- Guides a welding head's slide on a vertical 40 x 40 mm slotted column, and lets the operator clamp it at any height by hand.
- Datum: x = 0 on the column's right face, y = 0 on the slide plate's rear face, z = 0 at mid-height.
- The column's front face is at y = 0.5. Its side slot is centred at y = 20.5, 8.2 mm wide, with lips 4.3 mm deep.
- Two M8 slot nuts, each 20 mm long, sit in that slot at z = ±45. Hand knobs with 22 mm studs pull on them.
- The slide plate is 12 mm thick, with M5 threads at x = 6, z = ±25. Its edge is at x = 18.
- Worst load: 170 N upward, 105 mm in front of the slide plate's rear face, shared with a cheek on the column's other side.
- Indoor use; 200 a year.

This piece has to guide, clamp and carry a moment, so it is one block milled from 6061-T6 plate and anodised: 12 mm thick, 39 mm deep, 130 mm high.

A tongue on the inner face runs in the column's slot. It is 7.8 mm wide, for 0.2 mm of play a side, and 3 mm high, so it stays within the 4.3 mm lips. Its length of 69.8 mm just fits between the two slot nuts, with 0.1 mm at either end.

The knobs' studs pass through 9 mm holes at z = ±45. With 12 mm of cheek, a 22 mm stud reaches 10 mm into the column, where the nut sits.

Two M5 screws run the depth of the block into the slide plate. Their heads sink 9 mm, leaving a 30 mm grip, so 40 mm screws engage 10 mm of thread. The jam load puts 170 x 105 / 50 / 2 = 179 N on a screw, which is little for M5.

The part in OpenSCAD (millimetres):

```openscad
// Right cheek.

$fn = 96;

CLEAR_5 = 5.5;
CLEAR_8 = 9;
HEAD_ROOM = 9.5;
PROFILE = 40;
HALF = PROFILE / 2;
BASE_GAP = 0.5;
BLOCK_R = 1;
CHEEK_T = 12;
CHEEK_W = 39;
CHEEK_L = 130;
TONGUE_W = 7.8;
TONGUE_H = 3;
TONGUE_L = 69.8;
TONGUE_R = 1;
CHEEK_SCREWS = [-25, 25];
CHEEK_SINK = 9;
STAR_KNOBS = [-45, 45];
eps = 0.01;

module counterbored(d, depth, head, sink) {
    translate([0, 0, -eps]) {
        cylinder(d = d, h = depth + 2 * eps);
        cylinder(d = head, h = sink + eps);
    }
}

module cheek_holes() {
    for (z = CHEEK_SCREWS)
        translate([CHEEK_T / 2, CHEEK_W, z])
            rotate([90, 0, 0])
                counterbored(CLEAR_5, CHEEK_W, HEAD_ROOM, CHEEK_SINK);

    for (z = STAR_KNOBS)
        translate([-eps, HALF + BASE_GAP, z])
            rotate([0, 90, 0])
                cylinder(d = CLEAR_8, h = CHEEK_T + 2 * eps);
}

module rectangle(w, h, r) {
    offset(r = r)
        square([w - 2 * r, h - 2 * r], center = true);
}

module along_x(x0, x1) {
    translate([x0, 0, 0])
        rotate([90, 0, 90])
            linear_extrude(height = x1 - x0)
                children();
}

difference() {
    union() {
        along_x(0, CHEEK_T)
            translate([CHEEK_W / 2, 0])
                rectangle(CHEEK_W, CHEEK_L, BLOCK_R);
        along_x(-TONGUE_H, eps)
            translate([HALF + BASE_GAP, 0])
                rectangle(TONGUE_W, TONGUE_L, TONGUE_R);
    }
    cheek_holes();
}
```
